Until a robot is wired to its cabinet, the data socket on the side of its connection box needs protection from knocks and dust. The cap comes off when the cable is plugged in.

Datum: the socket's centre on the box wall. x runs up the wall, leaning 18° forward from upright; y runs forward and down, square to x; z points out.

- Socket flange: 108 × 42 mm, 4 mm thick, with screw heads at x ±49 up to z 8.
- Socket body: 84 × 34 mm, up to z 28.
- The wall has M4 threads at x ±65, y 0.
- The box's floor and roof edges are level, and the cap should look in line with them.
- Keep clear of a screw head 10.5 mm across at x −60, y 41.
- Quantity: 200 a year.

At 200 a year a mould would not pay, so the cap is printed in PA12 powder and dyed black. The process needs no draft and allows posts inside.

The shell is 155 × 60 × 48 mm with walls and roof about 3 mm thick. The inside is 45 mm high, 17 mm clear of the socket. Its two ends are skewed by 18°, so on the leaning axis they lie level, parallel to the box's edges. The long side ends at y 30, about 5 mm short of the neighbouring screw head.

Two posts of 13 mm stand at x ±65 and reach from the roof down to the wall. The screws clamp through them, so tightening does not bow the shell. They leave 4.5 mm to the socket's flange. Each screw head drops into an 8 mm pocket, 8 mm deep, where it cannot catch on anything.

The part in CadQuery (millimetres):

```python
"""Data socket cap."""

from math import radians, tan
import cadquery as cq

CLEARANCE = {3: 3.4, 4: 4.5, 5: 5.5, 6: 6.6, 8: 9, 10: 11, 12: 13.5, 16: 17.5, 20: 22}

BOX_LEAN = 18
CAP_LENGTH, CAP_WIDTH, CAP_HEIGHT, CAP_SCREW_Z = 155, 60, 48, 40  # the caps come off for the hoods of the cabinet's cables
CAP_SCREWS = [(x, 0) for x in (-65, 65)]

hand = 1

skew = hand * tan(radians(BOX_LEAN))


def rim(inset):
    x, y = CAP_LENGTH / 2 - inset, CAP_WIDTH / 2 - inset
    return [(i * x + j * y * skew, j * y) for i, j in ((-1, -1), (1, -1), (1, 1), (-1, 1))]


def prism(points, height):
    return cq.Workplane("XY").polyline(points).close().extrude(height).edges("|Z").fillet(3)


cap = prism(rim(0), CAP_HEIGHT).cut(prism(rim(3), CAP_HEIGHT - 3))
bosses = cq.Workplane("XY").pushPoints(CAP_SCREWS).circle(13 / 2).extrude(CAP_SCREW_Z + 6)

result = (
    cap.union(bosses)
    .faces(">Z")
    .workplane(origin=(0, 0, CAP_HEIGHT))
    .pushPoints(CAP_SCREWS)
    .cboreHole(CLEARANCE[4], 8, CAP_HEIGHT - CAP_SCREW_Z)
)
```
